Two of these blocks hold the ends of a spring-driven slide's guides, under a steel plate. Datum: the block's inner face, its centre line, and the guides' level. Two 16 mm guide bars enter 27 mm deep at ±95 mm. Two dashpots are pressed in at ±35 mm: 34 mm body, seated up to 32 mm from the inner face, with a 38 mm flange sunk 3 mm deep into that face, so that nothing stands proud of it. The plate's underside is at +62 mm; two M8 screws come down at ±65 mm, 16 mm behind the inner face. A 10 mm coil spring sits at +100 mm, 33 mm up, on a seat 10 mm deep, round a 5 mm pin that goes 10 mm further in. The vessel's wall has 223 mm radius about an axis 127 mm in front of the inner face. The springs push with up to 865 N along the guides, and the slide stops against the inner face. It works in oil. 600 a year.

Four guide seats must line up with those of the opposite block, so they are bored in one holding in a solid block. Mild steel flat bar, milled and blackened, is enough for the load.

The block is 32 mm thick, the dashpots' length of seat. It is 224 mm wide, which leaves 9 mm outside the bar seats, and its far corners lie at 195 mm radius, clear of the wall. It reaches from the plate down to -25 mm, 5.5 mm below the dashpots' flange recesses.

The guide bars' holes are blind, with 4.9 mm left behind them, so the bars cannot work out. The dashpot bores go right through. A 12 mm pocket takes the spring, with a 5 mm hole behind it for the pin.

Two M8 threads, 16 mm deep, hold the block up. A push of 865 N, 62 mm below the plate, pulls on them with 865 x 62 / 16 = 3.4 kN, or 1.7 kN each.

CAD program (CadQuery, mm):

```python
"""End block."""

import cadquery as cq

SLIDE_Z, STROKE, GUIDE_BAR_D, SPRING_BAR_Y, OUTER_BAR_Y = 1165, 60, 16, 35, 95
MAIN_SPRING_L = 170
CHEEK_T = 12
END_BLOCK_T = 32
BAR_SEAT_L = 27
BAR_SEAT_D = GUIDE_BAR_D + 0.02
DASHPOT_D = 34
DASHPOT_FLANGE_D = 38
DASHPOT_FLANGE_T = 3
END_BLOCK_FOOT = -25
CHEEK_X = MAIN_SPRING_L / 2
END_BLOCK_X = CHEEK_X + CHEEK_T + STROKE / 2
PAWL_Z = 28
PAWL_T = 10
PAWL_SPRING_X = 137
PAWL_SPRING_Y = 100
SPRING_PIN_D = 5
SPRING_PIN_DEPTH = 10
PLATE_Z = 1227
BOTH = (1, -1)

GUIDE_BAR_YS = (SPRING_BAR_Y, -SPRING_BAR_Y, OUTER_BAR_Y, -OUTER_BAR_Y)
END_BLOCK_SCREWS = [(END_BLOCK_T / 2, 65 * way) for way in BOTH]
PAWL_SPRING_SEAT = (PAWL_Z + PAWL_T / 2, PAWL_SPRING_Y)


def make_end_block():
    top = PLATE_Z - SLIDE_Z
    spring_seat_depth = PAWL_SPRING_X - END_BLOCK_X
    inner_face = cq.Workplane("ZY")
    top_face = cq.Workplane("XY", origin=(0, 0, top))

    return (
        cq.Workplane("XY", origin=(0, 0, END_BLOCK_FOOT))
        .box(END_BLOCK_T, 224, top - END_BLOCK_FOOT, centered=(False, True, False))
        .copyWorkplane(inner_face)
        .pushPoints([(0, y) for y in GUIDE_BAR_YS[2:]])
        .hole(BAR_SEAT_D, BAR_SEAT_L + 0.1)
        .copyWorkplane(inner_face)
        .pushPoints([(0, y) for y in GUIDE_BAR_YS[:2]])
        .cboreHole(DASHPOT_D, DASHPOT_FLANGE_D + 1, DASHPOT_FLANGE_T)
        .copyWorkplane(inner_face)
        .pushPoints([PAWL_SPRING_SEAT])
        .cboreHole(SPRING_PIN_D, 12, spring_seat_depth, spring_seat_depth + SPRING_PIN_DEPTH)
        .copyWorkplane(top_face)
        .pushPoints(END_BLOCK_SCREWS)
        .hole(8, 16)
    )


result = make_end_block()
```
